Please design the front end panel of an indoor transport robot, 800 a year. A laser scanner looks out through it, and it surrounds the operator's buttons.

Take the datum where the scan plane meets the front face of the steel bracket behind the panel, on the robot's centre line; x right, z up. The scanner's axis lies 4 mm behind that face, and its 80 mm square housing reaches 36 mm ahead of it. The beam must be free for at least 60° to each side.

The bracket offers 3.4 mm holes at x ±158, z +5 and +63. A 22 mm stop button sits at (132, +34), and two 12 mm push buttons at (−142, +34) and (−122, +34). None may stand out more than 1 mm beyond the robot's face. The stop's head stands 20 mm above its seat and takes a 150 N push.

The shell's opening is 357.2 wide and runs from z −21.6 to +71.6. Its face is bowed at a radius of 476 and lies 45.8 mm ahead of the bracket in the middle of the scan plane; it leans back by 2.7° toward the top.

The scanner sets the main opening. A slot 180 mm wide in a face about 40 mm ahead of the scanner's axis at its edges gives 66° to each side. It is 28 mm high, centred on the scan plane.

The buttons may barely pass the face, so I sink two equal pockets of 66 × 40 at x ±132. The right one holds the stop and the left one both push buttons. Their 3 mm floors rest on the bracket, which takes the 150 N.

Pockets, bosses and bow come out of one injection mould in flame-retardant ABS, with 3 mm walls that clear the scanner by about 6 mm. Everything draws fore and aft, so a plain two-plate tool is enough.

The face falls back toward the sides and top, so the screw pilots differ: 14 mm deep in the lower bosses and 11.5 mm in the upper ones. Each ends 3 to 4 mm short of the visible face.

The model, in build123d:

```python
"""Front panel. x points to the robot's right, y forward and z up, from the floor between the drive wheels; the brief's datum lies at (0, 261, 97)."""

from functools import cache
from math import sqrt
from build123d import *

RIGHT, LEFT, FRONT, REAR = 1, -1, 1, -1
SIDES = (RIGHT, LEFT)
BASE_BOTTOM = 25
BASE_TOP = 45
WALL_TOP = 190
BASE_PLAN = {REAR: (222, 331, 480, 106), FRONT: (222, 311, 480, 100)}
WAIST_PLAN = {REAR: (210, 315, 490, 92), FRONT: (210, 303, 480, 84)}
WALL = 3
INSIDE_R = WALL / 2  # where two walls of a moulding meet
SHELL_SETBACK = 0.5
SHELL_EDGE_R = 5
SCOOP = ((221.5, 62), (216.5, 72), (211, 178))  # x, z of the hollow in each flank
RECESS = {REAR: ((329, 76), (320, 92), (316.6, 191)), FRONT: ((311, 58), (308, 72), (302.4, 191))}  # length, z of the hollow round each panel
PANEL_HALF_W = 178
PANEL_BOTTOM = {REAR: 94, FRONT: 76}
PANEL_TOP = 168
PANEL_R = 10
PANEL_SUNK = 1
PANEL_BACK = {REAR: 273, FRONT: 261}
PANEL_BOSSES = {end: [(s * x, z) for s in SIDES for z in (102, 160)] for end, x in ((REAR, 167), (FRONT, 158))}
PANEL_PILOTS = {REAR: (8, 8), FRONT: (14, 11.5)}  # depth in the lower and the upper bosses
FUNNEL_Z, FUNNEL_MOUTH, FUNNEL_THROAT = 130, (108, 50, 4), (70, 30, 2)
STOP_AT = {REAR: (-124, 134), FRONT: (132, 131)}
STOP_POCKET, STOP_HOLE = (66, 40, 17), 22.3  # IEC 60947-5-1 panel hole
FLAP_AT, FLAP_SIZE, FLAP_NOTCH, FLAP_GAP = (114, 130), (84, 26), (18, 2.5), 0.9
FLAP_BOW_R = 467  # of the panel's face at the flap's sill
FLAP_FACE_Y = -303.5
FLAP_SKEW = 14
FLAP_AXIS = (8, -3)
FLAP_BOSS = 50
FLAP_PIN_HOLE = 3.1
KNUCKLE_D = 7
SCAN_SLOT = (180, 28, 10)
BUTTONS, BUTTON_HOLE = ((-142, 131), (-122, 131)), 12.2
SCAN_PLANE = 67
STAND_T = 5
SCANNER_Z = BASE_BOTTOM + STAND_T


def across(y):
    """The upright plane at y; a sketch on it has the robot's x and z, and its normal points to the rear."""
    return Plane.XZ.offset(-y)


def plan(end, sizes, z, inset=0, past=0):
    """One end of the body seen from above, open toward the axle and running on past it."""
    half_w, length, bow_r, corner_r = (v - inset for v in sizes)
    cx = half_w - corner_r
    cy = length - bow_r + sqrt((bow_r - corner_r) ** 2 - cx ** 2)
    tx, ty = cx * bow_r / (bow_r - corner_r), length - bow_r + (cy - length + bow_r) * bow_r / (bow_r - corner_r)
    with BuildSketch(Plane.XY.offset(z)) as sketch:
        with BuildLine():
            Polyline((-half_w, end * cy), (-half_w, -end * past), (half_w, -end * past), (half_w, end * cy))
            TangentArc((half_w, end * cy), (tx, end * ty), tangent=(0, end))
            ThreePointArc((tx, end * ty), (0, end * length), (-tx, end * ty))
            TangentArc((-half_w, end * cy), (-tx, end * ty), tangent=(0, end))
        make_face()
    return sketch.sketch


def rounded(plane, at, w, h, r):
    """A rectangle with round corners, as a sketch on that plane."""
    with BuildSketch(plane) as sketch:
        with Locations(at):
            RectangleRounded(w, h, r)
    return sketch.sketch


def pocket(end, at, mouth, floor, y_mouth, y_floor, grow=0, floor_r=0):
    """A drafted hollow in an end panel; mouth and floor are width, height and corner radius."""
    with BuildPart() as hollow:
        loft([rounded(across(end * y), at, w + 2 * grow, h + 2 * grow, r + grow) for y, (w, h, r) in ((y_mouth, mouth), (y_floor - grow, floor))], ruled=True)
        if floor_r:
            fillet(hollow.faces().sort_by(Axis((0, 0, 0), (0, end, 0)))[0].edges(), floor_r + grow)
    return hollow.part


def facing(point, way, x_dir=None):
    """A place whose z points that way."""
    return Location(Plane(point, x_dir=x_dir or ((0, 1, 0) if abs(way[0]) > 0.9 else (1, 0, 0)), z_dir=way))


@cache
def turned(*profile):
    """A solid of revolution about z through the points (diameter, z)."""
    with BuildPart() as piece:
        with BuildSketch(Plane.XZ):
            Polygon(*[(d / 2, z) for d, z in profile], align=None)
        revolve(axis=Axis.Z)
    return piece.part


def ring(bore, outside, z0, z1):
    return turned((bore, z0), (outside, z0), (outside, z1), (bore, z1))


def rod(d, z0, z1):
    return ring(0, d, z0, z1)


def drilled(d, depth):
    add(rod(d, -depth, 0), mode=Mode.SUBTRACT)


def waist_plans(end, inset):
    return [plan(end, BASE_PLAN[end], BASE_TOP, inset + SHELL_SETBACK, past=20), plan(end, WAIST_PLAN[end], WALL_TOP, inset, past=20)]


def recess(end, inset):
    """The hollow round an end panel, sunk by a further inset."""
    _, length, bow_r, _ = BASE_PLAN[end]
    pivot = (0, end * (length - bow_r), 0)
    with BuildPart() as hollow:
        with BuildSketch(Plane(pivot, x_dir=(end, 0, 0), z_dir=(0, -end, 0)).rotated((0, 0, 55))):
            edge = [(y - inset - length + bow_r, z - inset / 4) for y, z in RECESS[end]]
            Polygon(*[*edge, (bow_r + 20, WALL_TOP), (bow_r + 20, edge[0][1])][::-1], align=None)
        revolve(axis=Axis(pivot, (0, 0, 1)), revolution_arc=70)
    return hollow.part


@cache
def wall_body(end, inset=0, edge_r=SHELL_EDGE_R):
    """One half of the waist as a solid, or what lies inset under its surface."""
    with BuildPart() as waist:
        loft(waist_plans(end, inset), ruled=True)
        split(bisect_by=Plane.XY.offset(WALL_TOP - inset), keep=Keep.BOTTOM)
        crown = waist.edges().group_by(Axis.Z)[-1]
        fillet([e for e in crown if end * e.center().Y > 0], edge_r - inset)
        with BuildSketch(Plane.XZ):  # the hollow flanks
            for side in SIDES:
                edge = [(side * (x - inset), z - inset / 4) for x, z in SCOOP]
                Polygon(*[*edge, (side * 240, WALL_TOP), (side * 240, edge[0][1])][::-side], align=None)
        extrude(amount=BASE_PLAN[end][1], both=True, mode=Mode.SUBTRACT)
        add(recess(end, inset), mode=Mode.SUBTRACT)
    return waist.part


def panel_outline(end, grow=0):
    return rounded(across(end * PANEL_BACK[end]), (0, (PANEL_TOP + PANEL_BOTTOM[end]) / 2), 2 * (PANEL_HALF_W + grow), PANEL_TOP - PANEL_BOTTOM[end] + 2 * grow, PANEL_R + grow)


def panel_pockets(end, grow=0):
    """The hollows in an end panel, or what lies grow behind their faces."""
    mouth, floor = BASE_PLAN[end][1] - 10, PANEL_BACK[end] + WALL
    w, h, r = STOP_POCKET
    x, z = STOP_AT[end]
    hollows = [pocket(end, (side * x, z), (w + 1, h + 1, r), (w - 2, h - 2, r - 1.5), mouth, floor, grow, INSIDE_R) for side in (SIDES if end == FRONT else (1,))]
    if end == REAR:
        hollows.append(pocket(end, (0, FUNNEL_Z), FUNNEL_MOUTH, FUNNEL_THROAT, mouth, PANEL_BACK[end] - 1 + grow, grow))
    return hollows


FLAP_FRAME = Pos(FLAP_AT[0], FLAP_FACE_Y, FLAP_AT[1]) * Rot(0, 0, FLAP_SKEW)  # x along the flap, y into the robot


def flap_hinge(along):
    """A point on the flap's hinge."""
    return (FLAP_FRAME * Pos(along, *FLAP_AXIS)).position


def flap_outline(grow=0):
    with BuildSketch(across(-PANEL_BACK[REAR])) as sketch:
        with Locations(FLAP_AT):
            RectangleRounded(FLAP_SIZE[0] + 2 * grow, FLAP_SIZE[1] + 2 * grow, 1 + grow)
        with Locations((FLAP_AT[0], FLAP_AT[1] + FLAP_SIZE[1] / 2 - FLAP_NOTCH[1] + grow)):
            Trapezoid(FLAP_NOTCH[0] - 4 - 2 * grow, 5, 130, align=(Align.CENTER, Align.MIN), mode=Mode.SUBTRACT)
    return sketch.sketch


def knuckle(along, length):
    """A drafted and cored post behind the flap that a hinge pin crosses."""
    tip = KNUCKLE_D / 2
    return facing(flap_hinge(along), (0, 1, 0)) * turned((0, -length), (KNUCKLE_D, -length), (KNUCKLE_D - 0.6, tip), (2.6, tip), (2.4, -4.5), (0, -4.5))


def hinge_bore(d):
    return facing(flap_hinge(0), tuple(flap_hinge(1) - flap_hinge(0))) * rod(d, -FLAP_BOSS - 4, FLAP_BOSS + 4)


def flap_relief():
    """The sill falls away behind the flap, whose lower edge swings in and down."""
    sill, sections = FLAP_AT[1] - FLAP_SIZE[1] / 2 - FLAP_GAP, []
    for along in (-1, 0, 1):
        x = FLAP_AT[0] + along * (FLAP_SIZE[0] / 2 + 3)
        y = BASE_PLAN[REAR][2] - BASE_PLAN[REAR][1] - sqrt(FLAP_BOW_R ** 2 - x ** 2)
        with BuildSketch(Plane.YZ.offset(x)) as section:
            Polygon((y + 0.8, sill), (y + 5, sill - 4), (y + 5, sill + 3), (y + 0.8, sill + 3), align=None)
        sections.append(section.sketch)
    with BuildPart() as relief:
        loft(sections)
    return relief.part


end = FRONT

with BuildPart() as back:  # all that lies outside the panel's hidden face
    add(recess(end, PANEL_SUNK + WALL))
    add(panel_pockets(end, WALL))
    fillet(back.edges(Select.NEW), INSIDE_R)
with BuildPart() as room:
    loft(waist_plans(end, PANEL_SUNK + WALL), ruled=True)
    add(back.part, mode=Mode.SUBTRACT)
    with Locations(*[facing((x, end * PANEL_BACK[end], z), (0, end, 0)) for x, z in PANEL_BOSSES[end]]):
        add(turned((0, 0), (6.4, 0), (7.4, 20), (0, 20)), mode=Mode.SUBTRACT)
    if end == REAR:
        add([knuckle(side * FLAP_BOSS, 12) for side in SIDES], mode=Mode.SUBTRACT)
with BuildPart() as skin:
    extrude(panel_outline(end), amount=-end * 80)
    add(wall_body(end, PANEL_SUNK), mode=Mode.INTERSECT)
    add(room.part, mode=Mode.SUBTRACT)
    add(panel_pockets(end), mode=Mode.SUBTRACT)
    for (x, z), d in [(STOP_AT[end], STOP_HOLE), *[(at, BUTTON_HOLE) for at in BUTTONS if end == FRONT]]:
        with Locations(facing((x, end * PANEL_BACK[end], z), (0, -end, 0))):
            drilled(d, WALL)
    for (x, z), depth in zip(PANEL_BOSSES[end], 2 * PANEL_PILOTS[end]):
        with Locations(facing((x, end * PANEL_BACK[end], z), (0, -end, 0))):
            add(turned((0, 0), (2.4, 0), (2.4 - 0.02 * depth, -depth), (0, -depth)), mode=Mode.SUBTRACT)
    if end == FRONT:
        extrude(rounded(across(PANEL_BACK[end]), (0, SCANNER_Z + SCAN_PLANE), *SCAN_SLOT), amount=-80, mode=Mode.SUBTRACT)
    else:
        extrude(flap_outline(FLAP_GAP), amount=80, mode=Mode.SUBTRACT)
        add(flap_relief(), mode=Mode.SUBTRACT)
        add(hinge_bore(FLAP_PIN_HOLE), mode=Mode.SUBTRACT)

result = skin.part
```
